- Job: close the top of a tritium valve's bellows unit, guide its stem and carry the air drive.
- z = 0 is the top of the weld ring on which the bonnet presses. The ring is 23.95 mm across and 2 mm thick; a 12.3 mm weld lip stands 0.8 mm above it.
- Below lie a copper gasket, 23.8 mm across, centred at z = -2.8, and the body's 23.95 mm pilot, z = -3.6 to -6.6. Ring, gasket and pilot must share the stem's axis.
- An M28 x 1 nut comes over the bonnet from above. Its shoulder, 16.4 mm in the bore, presses at z = 3 with up to 12 kN. The bonnet must not turn on the gasket meanwhile.
- Two stem bushes, 11.04 mm outside and 9 mm long.
- An M16 x 1 locknut starts at z = 6.8, the drive's M16 x 1 socket at z = 15.3. The socket pulls up with 1.25 kN.
- Helium leaking from gasket or bellows must reach the nut's inner groove, z = -6.2 to 2.3.
- Quantity: 300 a year. No contact with the gas.

One turned piece does the centring and the guiding, because its 24 mm skirt and 11 mm bush bore can be cut in one chucking. The skirt overlaps the body's pilot by 2.5 mm and stops 0.5 mm short of the shoulder below, so all the clamping force reaches the gasket.

The skirt is 26.8 mm outside, just small enough for the nut's thread, about 26.9 mm in the bore, to pass over it. The 3 mm flange lies between the nut's shoulder and the gasket's circle, so it is squeezed rather than bent.

A relief 13.5 mm wide and 1.2 mm deep clears the ring's weld lip. Two 1.5 mm cross holes lead out leaking helium: one at the gasket's height, one from the space inside the bellows, just below the lower bush.

The M16 x 1 shank has about 76 mm² at the thread root: 1250/76 = 16 MPa. Two flats, 14 mm apart on its top 5 mm, take the spanner that holds the bonnet still.

Material is 316 bar.

The model, in CadQuery:

```python
"""Bonnet."""

import cadquery as cq

EDGE = 0.3  # broken edges
BEAD_H = 0.4
LEAK_D = 1.5
NECK_TOP = 49
PILOT_D = 24
PILOT_H = 3
GASKET_T = 0.8
PILOT_Z = NECK_TOP - BEAD_H - PILOT_H
RING_T = 2
RELIEF_D = 13.5
RELIEF_H = 1.2
BONNET_D = 16
BONNET_L = 23.5
SKIRT_D = 26.8
BONNET_FLANGE = 3
BONNET_AF, BONNET_FLAT = 14, 5  # a spanner keeps the bonnet from turning on the gasket while its nut is tightened
BUSH_D = 11
RING_Z = NECK_TOP + GASKET_T + BEAD_H
BONNET_Z = RING_Z + RING_T
SKIRT_END = PILOT_Z + 0.5 - BONNET_Z
TEST_HOLES = (NECK_TOP + GASKET_T / 2 - BONNET_Z, BONNET_FLANGE / 2)  # lead helium from the gasket and from inside the bellows to the nut's inner groove

bonnet = (
    cq.Workplane("XY", origin=(0, 0, SKIRT_END))
    .circle(SKIRT_D / 2)
    .extrude(BONNET_FLANGE - SKIRT_END)
    .faces("<Z").edges().chamfer(0.2)
    .faces(">Z").edges().chamfer(EDGE)
    .faces(">Z").workplane()
    .circle(BONNET_D / 2)
    .extrude(BONNET_L - BONNET_FLANGE)
    .faces(">Z").edges().chamfer(0.7)
)

bonnet = (
    bonnet.faces("<Z").workplane()
    .hole(PILOT_D, -SKIRT_END)
    .faces("<Z").edges(cq.selectors.RadiusNthSelector(0)).chamfer(EDGE)
    .faces("<Z").workplane(offset=SKIRT_END)
    .cboreHole(BUSH_D, RELIEF_D, RELIEF_H)
    .edges(cq.selectors.RadiusNthSelector(0)).chamfer(EDGE)
)

# spanner flats
bonnet = (
    bonnet.faces(">Z").workplane(origin=(0, 0, BONNET_L))
    .rarray(1, BONNET_AF + BONNET_D, 1, 2)
    .rect(BONNET_D, BONNET_D)
    .cutBlind(-BONNET_FLAT)
)

leaks = (
    cq.Workplane("XZ")
    .pushPoints([(0, z) for z in TEST_HOLES])
    .circle(LEAK_D / 2)
    .extrude(-SKIRT_D)
)

result = bonnet.cut(leaks)
```
